This piece joins a robot's neck turning drive to its nodding drive, and carries a head with a depth camera, so it should be stiff.

Origin: the centre of the turning drive's output face, z up, x to the side.
- Turning output: a 24 mm flange with four M2.5 threads on a 19 mm circle, 45 degrees off the axes, and a 2.5 mm dowel at y = -9.5. The fixed housing round it lies at z = -3.
- Nodding drive: axis along x at z = 115. Its 52 mm flange rests against a face at x = -6, and its 41 mm motor passes through toward +x. Four M2.5 screws on a 46.5 mm circle, 45 degrees off the axes; a 2.5 mm dowel 23.25 mm below the axis.
- Cables come up through the turning axis and go on to the nodding drive; they need places for stick-on ties.
- Each drive gives 6 N m at peak.
- 100 a year, indoors.

Both ends are precise seats at right angles, so I mill the neck from one 7075-T6 block and paint it.

The foot is a 4 mm floor with a rim that reaches 2 mm down round the flange and centres it. That leaves 1 mm to the fixed housing. The top is a ring 12 mm thick and 53 mm across, bored to 41.2 mm for the motor, which leaves a wall of 5.9 mm for the threads.

Between them stand two legs. A 27 mm wide window parts them, where the cables come out and the foot's screws are reached. Each leg is 7.5 mm wide and 20 mm deep at its waist. In nodding, 6 N m on 2 × 7.5 × 20² / 6 = 1,000 mm³ is only 6 MPa, so strength is ample. Above the window the legs join in a solid bridge, whose flat front and back take the cable ties. From there the width tapers from 42 mm to the ring's 12.

The part in CadQuery (millimetres):

```python
"""Neck."""

import math
import cadquery as cq

PILOT = 0.06  # play of a pilot
CLOSE = 0.02  # play of the pilots that centre fine-toothed gearing, and of a dowel in its loose hole
PITCH = {2.5: 0.45}
CLEARANCE = {2.5: 2.9}
HUB_PILOT = 2  # the output flange enters its link this far
BODY = 41
MOUNT = (2.5, 4, 46.5)  # flange to the fixed link
OUT = (2.5, 4, 19)  # moving link to the output flange
HUB_D = 24  # diameter of the output flange
TUBE = 6  # cable tube, 0.5 wall
DOWELS = (2.5, 2.5)  # in the output and in the mounting flange
WRIST_RING = 6
NECK = 115


def polar(r, angle):
    return cq.Vector(r * math.cos(angle), r * math.sin(angle))


floor = 4  # what the link keeps under the heads of the output screws
thread = 4.5  # how far the mounting screws enter the ring

# The side view: a foot, two hollows of radius 30 and a round head
foot, low, high, head = cq.Vector(16, floor), cq.Vector(40, 40), cq.Vector(40, 72), cq.Vector(0, NECK)
hollow_r, head_r = 30, 26.5
way = low - foot
a = low - polar(hollow_r, math.atan2(way.y, way.x) - math.acos(hollow_r / way.Length))
way = head - high
normal = math.atan2(way.y, way.x) - math.acos(-(hollow_r + head_r) / way.Length)
b = high - polar(hollow_r, normal)
c = head + polar(head_r, normal)
waist = low.x - hollow_r

neck = (
    cq.Workplane("YZ")
    .moveTo(foot.x, -HUB_PILOT)
    .lineTo(foot.x, foot.y)
    .lineTo(a.x, a.y)
    .tangentArcPoint((waist, low.y), relative=False)
    .lineTo(waist, high.y)
    .tangentArcPoint((b.x, b.y), relative=False)
    .lineTo(c.x, c.y)
    .threePointArc((0, NECK + head_r), (-c.x, c.y))
    .lineTo(-b.x, b.y)
    .tangentArcPoint((-waist, high.y), relative=False)
    .lineTo(-waist, low.y)
    .tangentArcPoint((-a.x, a.y), relative=False)
    .lineTo(-foot.x, foot.y)
    .lineTo(-foot.x, -HUB_PILOT)
    .close()
    .extrude(21, both=True)
)

# The front view narrows from the foot to the ring
front = (
    cq.Workplane("XZ")
    .polyline([
        (21, -HUB_PILOT), (21, 60), (WRIST_RING, 80), (WRIST_RING, NECK + 30),
        (-WRIST_RING, NECK + 30), (-WRIST_RING, 80), (-21, 60), (-21, -HUB_PILOT),
    ])
    .close()
    .extrude(50, both=True)
    .edges("|Y").filter(lambda e: abs(e.Center().z - 60) < 0.1).fillet(20)
    .edges("|Y").filter(lambda e: abs(e.Center().z - 80) < 0.1).fillet(12)
)
neck = neck.intersect(front)

window = (
    cq.Workplane("XY", origin=(0, 0, floor))
    .box(27, 40, 56 - floor, centered=(True, True, False))
    .edges("|Y").edges("<Z").fillet(4.2)
    .edges("|Y").edges(">Z").fillet(13)
)
neck = neck.cut(window)

# Pilot recess, cable hole, dowel hole and screw holes of the output flange
neck = (
    neck
    .cut(cq.Workplane("XY").circle((HUB_D + PILOT) / 2).extrude(-HUB_PILOT))
    .cut(cq.Workplane("XY").circle((TUBE + 5) / 2).extrude(floor))
    .cut(cq.Workplane("XY").center(0, -OUT[2] / 2).circle((DOWELS[0] + CLOSE) / 2).extrude(floor))
    .cut(cq.Workplane("XY").polarArray(OUT[2] / 2, 45, 360, OUT[1]).circle(CLEARANCE[OUT[0]] / 2).extrude(floor))
)

# Bore, threads and dowel hole for a module's flange
bore = BODY / 2 + 0.1
depth = 2 * WRIST_RING
seat = (-WRIST_RING, 0, NECK)
neck = neck.cut(
    cq.Workplane("XY", origin=seat)
    .polyline([(0, 0), (0, bore + 0.5), (0.5, bore), (depth, bore), (depth, 0)])
    .close()
    .revolve(360, (0, 0, 0), (1, 0, 0))
)

# Blind threads, with the tap's run-out and the drill's overrun
d = MOUNT[0]
for diameter, deep in ((d, thread + 1.5 * PITCH[d]), (d - PITCH[d], thread + 3.2 * PITCH[d])):
    neck = neck.cut(
        cq.Workplane("YZ", origin=seat)
        .polarArray(MOUNT[2] / 2, 45, 360, MOUNT[1])
        .circle(diameter / 2)
        .extrude(deep)
    )
neck = neck.cut(
    cq.Workplane("YZ", origin=seat)
    .center(0, -MOUNT[2] / 2)
    .circle((DOWELS[1] + CLOSE) / 2)
    .extrude(DOWELS[1])
)

result = neck
```
